Design the left return spring for the sliding front bumper of a small floor-cleaning robot. A right-hand twin shares the work.

Datum: the axis and flat top of a chassis boss, 4.6 mm across and cored for a 2.2 mm screw. The robot's centre lies 134 mm inward. A flat land on the chassis faces outward, 5.7 mm from the axis. It runs from 2 mm on the outer side to 6.5 mm toward the robot's middle line, and starts 2.5 mm below the boss top.

The bumper ring's inner face has a radius of 147.7 mm about the robot's centre and lies 1.2 to 5.7 mm below the boss top. The ring moves in by 4 mm, parallel to the robot's middle line and so at 29° to the line from boss to centre. Push on it 30 to 42 mm from the boss, toward the middle line, with 0.5 to 1 N at full travel. The whole bumper weighs about 90 g and slides on the chassis. Its switches trip at 0.9 mm of travel, and the two springs must bring it back past that.

Above the ring, from 1 mm below the boss top upward, the bumper's skin stands in to a radius of 146.9 mm. Ring and skin can sink 0.2 mm from these heights until they rest on the chassis.

Rooms are dusty and sometimes damp. We need 100,000 a year.

The spring needs a soft push over 4 mm and must not turn about its single screw. Hard 301 stainless strip stands the damp and the bending, and stamping makes it in one strip tool.

The arm is 0.3 mm thick, 4.2 mm high and 31 mm long from knee to crest. Its rate is 3EI/L³ = 3 × 190,000 × 0.00945 / 31³ = 0.18 N/mm. The ring holds the crest bent by about 1 mm at rest and by about 5 mm at full travel, where it pushes with 0.18 × 5 = 0.9 N. The stress at the knee is then 0.9 × 31 / 0.063 = 440 MPa, well within hard strip.

The root is flat and lies on the chassis land up to the knee, which stops it turning. There the arm kinks outward by 7.5°. The last 3.5 mm turn back by 35°, so the ring slides on a rounded crest and not on an edge. The foot is 8 mm wide with a 2.5 mm hole, folded at 1.5 mm inside radius, five times the thickness.

The kink preloads the spring. At 5.2° the crest would stand about 0.2 mm short of the ring at rest. At 0.9 mm, where the switches trip, the two springs would push with 2 × 0.18 × 0.7 = 0.25 N, while the bumper's 0.88 N of weight drags with 0.26 N at a friction of 0.3. It could hang there with its switches tripped. At 7.5° the crest stands 1.2 mm further out. The two then push with 2 × 0.18 × 1.9 = 0.68 N at 0.9 mm, and still with 2 × 0.18 × 1 = 0.36 N at rest, so they bring the bumper all the way back. In return, the crest has to be pressed in by about 1 mm as the spring is put in behind the ring.

The fold's radius also sets the arm's height. At 1.2 mm the arm's upper edge would lie only 0.2 mm under the bumper's skin, and the bumper sinks by as much, so the two would rub. At 1.5 mm the arm sits 0.3 mm lower under the same foot, and 0.3 mm stays free when the bumper has sunk. The arm then lies 1.5 to 5.7 mm below the boss top, still within the height of the ring's inner face.

The model, in build123d:

```python
"""Left bumper leaf. Origin under its screw, at the foot's underside"""

from math import cos, radians, sin
from build123d import *

LARGE = 2.9
SMALL = 2.2
MOTOR_THREAD = 2.5
CLEAR = {LARGE: 3.2, SMALL: 2.5, MOTOR_THREAD: 2.8}
FRONT_R = 139.5
LEAF_SCREW_R = 134
LEAF_Z = (26.8, 31)  # its upper edge stays clear of the bumper's skin, even when the bumper sinks
LEAF_T = 0.3
LEAF_BEND_R = 1.5
LEAF_ROOT = 4
LEAF_KINK, LEAF_ARM, LEAF_HOOK, LEAF_TIP, LEAF_HEEL = 7.5, 31, 35, 3.5, 3.2  # the kink preloads the crest by 1 mm
LEAF_FOOT_Z = LEAF_Z[1] + LEAF_BEND_R
SIDEWAYS = Plane.YZ.location
CUT = Mode.SUBTRACT


def outline(*corners):
    """A sketch through corners (x, y), or (x, y, radius) where they are rounded."""
    face = Face(Wire.make_polygon([c[:2] for c in corners]))
    for x, y, r in (c for c in corners if len(c) > 2 and c[2]):
        face = face.fillet_2d(r, [face.vertices().sort_by_distance((x, y, 0))[0]])
    return face


def prism(sketch, z0, z1, taper=0):
    """A sketch extruded from z0, where it has its size, to z1; its sides lean in by the taper."""
    solid = Solid.extrude(sketch.moved(Location((0, 0, z0))), (0, 0, z1 - z0))
    if not taper:
        return solid
    sides = [f for f in solid.faces() if abs(f.normal_at().Z) < 0.01]
    return solid.draft(sides, Plane((0, 0, z0), z_dir=(0, 0, z1 - z0)), taper)


def turned(*profile):
    """A profile of (radius, z) revolved about z; its seam lies at the rear."""
    return Solid.revolve(Plane.YZ * outline(*profile), 360, Axis.Z)


def disc(d, z0, z1, bore=0):
    return turned((bore / 2, z0), (d / 2, z0), (d / 2, z1), (bore / 2, z1))


LEAF_OFFSET = FRONT_R + 0.2 - LEAF_SCREW_R  # from the screw to the inner face of the root
LEAF_KNEE = Vector(-LEAF_ROOT - 2, -LEAF_OFFSET)
LEAF_TOUCH = LEAF_KNEE - Vector(cos(radians(LEAF_KINK)), sin(radians(LEAF_KINK))) * LEAF_ARM

t, r, kink, hook = LEAF_T, LEAF_BEND_R, radians(LEAF_KINK), radians(LEAF_KINK - LEAF_HOOK)
a, b = LEAF_KNEE, LEAF_TOUCH
c = b + Vector(-cos(hook), -sin(hook)) * LEAF_TIP
out = lambda p, u, v: tuple(p + Vector(sin((u + v) / 2), -cos((u + v) / 2)) * (t / cos((u - v) / 2)))[:2]
start = Vector(LEAF_ROOT, -LEAF_OFFSET)
strip = outline(tuple(start)[:2], (a.X, a.Y, r + t), (b.X, b.Y, r), (c.X, c.Y), out(c, hook, hook), (*out(b, kink, hook), r + t), (*out(a, 0, kink), r), out(start, 0, 0))
with BuildPart() as leaf:
    add(prism(strip, LEAF_Z[0] - LEAF_FOOT_Z, -r))
    add(SIDEWAYS * prism(outline((-LEAF_OFFSET - t, -r - 1), (-LEAF_OFFSET, -r - 1), (-LEAF_OFFSET, 0, r), (LEAF_HEEL, 0), (LEAF_HEEL, t), (-LEAF_OFFSET - t, t, r + t)),
                         -LEAF_ROOT, LEAF_ROOT))
    add(disc(CLEAR[SMALL], -1, 1), mode=CUT)

result = leaf.part
```
